A plug-in computer lines itself up on two backplane pins. This part holds the bush that receives one pin; 400 are needed a year.

Positions in mm from the board's front edge (y), its top face (z) and the pin's axis (x = 0):

- Bush: seat 4.53 across, collar 5.1 across and 1 thick, 3.8 long overall. Axis at z = 4.7, front face at y = 1.0. It must stay put without other fixings.
- Board, 1.6 thick: an edge notch 2.6 wide and 3.1 deep; 1.5 holes at y = 5.3 and 18.8; a 2.2 hole at y = 9.1 for a screw from below.
- Frame post, 6 across, comes down to z = 3.4 at y = 14.5. An M2.5 screw runs up into it through the board.
- Room sideways: 3.3 to the wall, 4.8 to the connector.
- Side load: the module's weight, 3 N.

The block has to place the bush accurately and tie it to both board and frame. It is an L: a tower 3.7 mm long for the bush, and a foot 19.5 mm long that reaches under the frame post.

Two pilots, 1.46 mm across, enter the board's 1.5 mm holes. They are 13.5 mm apart, so 0.04 mm of play turns the block by less than 0.2°. A small tab also sits in the board's notch.

The foot is 3.4 mm high, which fills the gap under the post and gives an M2 thread of 1.7 diameters. A 2.9 mm hole lets the post screw pass and clamp the foot.

The bush presses into a reamed 4.5 mm seat, and its collar stops in a 5.2 mm counterbore. The tower is 6 mm wide, which leaves 0.75 mm beside the seat and fits the room.

Nickel-plated 6061-T6 is light and easy to mill and ream. The load is small.

The model, in FreeCAD:

```python
"""Guide block. y = 0 is its front face, 0.8 mm behind the board's front edge; z = 0 is the board's top face."""

import FreeCAD as App
import Part
from FreeCAD import Vector

M25_WIDE = 2.9
PEG_D = 1.5
GUIDE_W, GUIDE_H, GUIDE_L, GUIDE_AXIS = 6, 7.7, 3.7, 4.7
GUIDE_RING_D, GUIDE_RING_DEPTH = 5.2, 1.2
TAB_W = 2.3
TAB_L = 1.5
TAB_H = 1.5
GUIDE_FOOT_L, GUIDE_FOOT_H, GUIDE_SCREW_Y, GUIDE_POST_Y, GUIDE_BORE_L = 19.5, 3.4, 8.3, 13.7, 5
PILOT_YS, PILOT_PLAY = (4.5, 18), 0.04  # two pilots in holes that are drilled with the connector's
BUSH_D = 4.5

profile = [
    (0, 0),
    (GUIDE_FOOT_L, 0),
    (GUIDE_FOOT_L, GUIDE_FOOT_H),
    (GUIDE_L, GUIDE_FOOT_H),
    (GUIDE_L, GUIDE_H),
    (0, GUIDE_H),
    (0, 0),
]
outline = Part.makePolygon([Vector(-GUIDE_W / 2, y, z) for y, z in profile])
block = Part.Face(outline).extrude(Vector(GUIDE_W, 0, 0))
tab = Part.makeBox(TAB_W, TAB_L, TAB_H, Vector(-TAB_W / 2, 0, -TAB_H))
pilots = [
    Part.makeCylinder((PEG_D - PILOT_PLAY) / 2, TAB_H, Vector(0, y, -TAB_H))
    for y in PILOT_YS
]
block = block.multiFuse([tab] + pilots)

axis_start = Vector(0, 0, GUIDE_AXIS)
bore = Part.makeCylinder(BUSH_D / 2, GUIDE_BORE_L, axis_start, Vector(0, 1, 0))
ring = Part.makeCylinder(GUIDE_RING_D / 2, GUIDE_RING_DEPTH, axis_start, Vector(0, 1, 0))
block = block.cut(bore.fuse(ring))

screw_hole = Part.makeCylinder(2 / 2, GUIDE_FOOT_H, Vector(0, GUIDE_SCREW_Y, 0))  # M2
block = block.cut(screw_hole)
post_hole = Part.makeCylinder(M25_WIDE / 2, GUIDE_FOOT_H, Vector(0, GUIDE_POST_Y, 0))
block = block.cut(post_hole)

result = block.removeSplitter()
Part.show(result)
```
